Two AA backup cells keep a robot's position memory alive, and a customer's electrician must be able to change them from outside without unplugging a lead. The rear wall is a steel sheet with a window 76 mm wide and 39 mm high. Measured from the window's centre, it has M4 nuts behind it at x = ±46, on the centre line. Hose fittings on the same wall begin 26 mm below the centre. Each cell snaps into a bought plastic holder, 58 x 17 x 15 mm, which is fixed through its floor by two countersunk M3 x 5 screws, 30 mm apart on its centre line; 2.5 mm of each screw stands out. What we want is the piece that closes the window and brings both cells out with it, 600 times a year.

The cells should come out with the lid, so the holders are screwed to its back. A flat piece of DC01 sheet, 2.66 mm thick, does both jobs. It is laser cut, tapped, tumbled and powder coated.

The holders lie side by side, 19 mm apart between centres. Together they take 19 + 17 = 36 mm of the window's 39, and 58 of its 76. Four M3 threads at (±15, ±9.5) are cut straight into the sheet. The screws enter by 2.5 mm, so they don't come through to the outside, and the holders weigh only grams.

The cover is 104 x 48 mm with 6 mm corners. It overlaps the window by 4.5 mm above and below, and ends 24 mm from the centre, 2 mm short of the hose fittings. At the sides it reaches past the two M4 screws, whose 4.5 mm holes are the only other openings.

CAD program (build123d, mm):

```python
"""Cell cover. Both cells come out with it."""

from build123d import *

CLEAR = {3: 3.4, 4: 4.5, 5: 5.5, 6: 6.6, 8: 9, 10: 11}  # ISO 273 medium
THICK = 2.66
CELL_SCREW_X = 15
CELL_ROW = 9.5
CELL_PLATE = (104, 48)
CELL_COVER_SCREWS = [(-46, 0), (46, 0)]


def both_sides(points):
    return [(x, side * y, *rest) for x, y, *rest in points for side in (1, -1)]


def at_height(points, z):
    return Locations(*[(p[0], p[1], z) for p in points])


def turned(profile, x=0):
    """A body of revolution about z from (r, z) points."""
    return Solid.revolve(Face(Wire.make_polygon([(x + r, 0, z) for r, z in profile])), 360, Axis((x, 0, 0), (0, 0, 1)))


def ring_solid(bore, d, z0, z1):
    return turned([(bore / 2, z0), (d / 2, z0), (d / 2, z1), (bore / 2, z1)])


def drilled(d, depth=100):
    """Plain holes through, at the current locations."""
    add(ring_solid(0, d, -depth, depth), mode=Mode.SUBTRACT)


def flat(size, r, t, holes, windows=()):
    """A rounded rectangle, or a disc if size is a number; holes (x, y, d) and windows (x, y, size, r)."""
    with BuildPart() as sheet:
        with BuildSketch():
            for x, y, outline, corner, mode in [(0, 0, size, r, Mode.ADD), *[(*w, Mode.SUBTRACT) for w in windows], *[(*h, 0, Mode.SUBTRACT) for h in holes]]:
                with Locations((x, y)):
                    if isinstance(outline, tuple):
                        RectangleRounded(*outline, corner, mode=mode)
                    else:
                        Circle(outline / 2, mode=mode)
        extrude(amount=t)
    return sheet.part


def holes_of(points, d):
    return [(x, y, d) for x, y in points]


def cell_holder_screws():
    return both_sides([(side * CELL_SCREW_X, CELL_ROW) for side in (1, -1)])


CELL_COVER = (CELL_PLATE, 6, THICK, holes_of(CELL_COVER_SCREWS, CLEAR[4]), [])

with BuildPart() as cover:
    add(flat(*CELL_COVER))
    with at_height(cell_holder_screws(), 0):
        drilled(3)

result = cover.part
```
